A welded terminal box covers the backs of the sockets in a machine base. It needs a wall at each end: two per machine, 240 a year.

Measure from the inner face of the socket panel, which forms the back of the box. The box's front wall begins 100 mm from there. The floor is a steel shelf, and the lid's underside lies 140 mm above it. The lid is 2 mm sheet, held by M6 x 12 button-head screws that enter from above, 20 and 80 mm from the panel. Their row lies 6 mm inside the outer face of the box.

Nothing loads the wall except the lid's screws. The lid comes off for cable repairs, so the threads will be used again and again. Grinding dust has to stay out.

The lid's screws decide the thickness. I tap them straight into the top edge, which saves folded flanges or welded nuts inside a small box. In 12 mm plate an M6 thread has 3 mm of steel on each side, and the screw row falls in the middle of the edge.

The screws reach 10 mm below the lid. The threads are 13 mm deep with a core hole of 15 mm, so a screw never bottoms before the lid is tight.

Otherwise the wall is a plain rectangle, 100 by 140 mm. It fills the space between panel and front wall, and its two upright edges are welded to them against dust. Its lower edge must be welded to the shelf too, or dust creeps in under the wall. S235 suits the welding. The blank is laser-cut, the two holes are drilled and tapped in its edge, and it is painted with the base.

The part in FreeCAD (millimetres):

```python
"""Terminal box end. Its top edge lies at y = 0, and is tapped for the lid; the socket panel's inner face lies at x = -820."""

import FreeCAD as App
import Part
from FreeCAD import Vector

PITCH = {3: 0.5, 5: 0.8, 6: 1, 8: 1.25, 10: 1.5, 12: 1.75, 16: 2, 20: 2.5}
CORE = {3: 2.5, 5: 4.2, 6: 5, 8: 6.8, 10: 8.5, 12: 10.2, 16: 14, 20: 17.5}
REAR_X = -830
PANEL_T = 10
PANEL_HEIGHT = 140
BOX_X = -720
BOX_END_T = 12
BOX_SCREW_X = (-800, -740)


def tapped_hole(d, depth, point, direction):
    """A blind thread with its deeper core hole, from point along direction."""
    thread = Part.makeCylinder(d / 2, depth, point, direction)
    core = Part.makeCylinder(CORE[d] / 2, depth + 2 * PITCH[d], point, direction)
    return thread.fuse(core)


BOX_TAP = 13

length = BOX_X - REAR_X - PANEL_T
plate = Part.makeBox(length, PANEL_HEIGHT, BOX_END_T, Vector(BOX_X - length, -PANEL_HEIGHT, 0))
for x in BOX_SCREW_X:
    plate = plate.cut(tapped_hole(6, BOX_TAP, Vector(x, 0, BOX_END_T / 2), Vector(0, -1, 0)))

result = plate.removeSplitter()
Part.show(result)
```
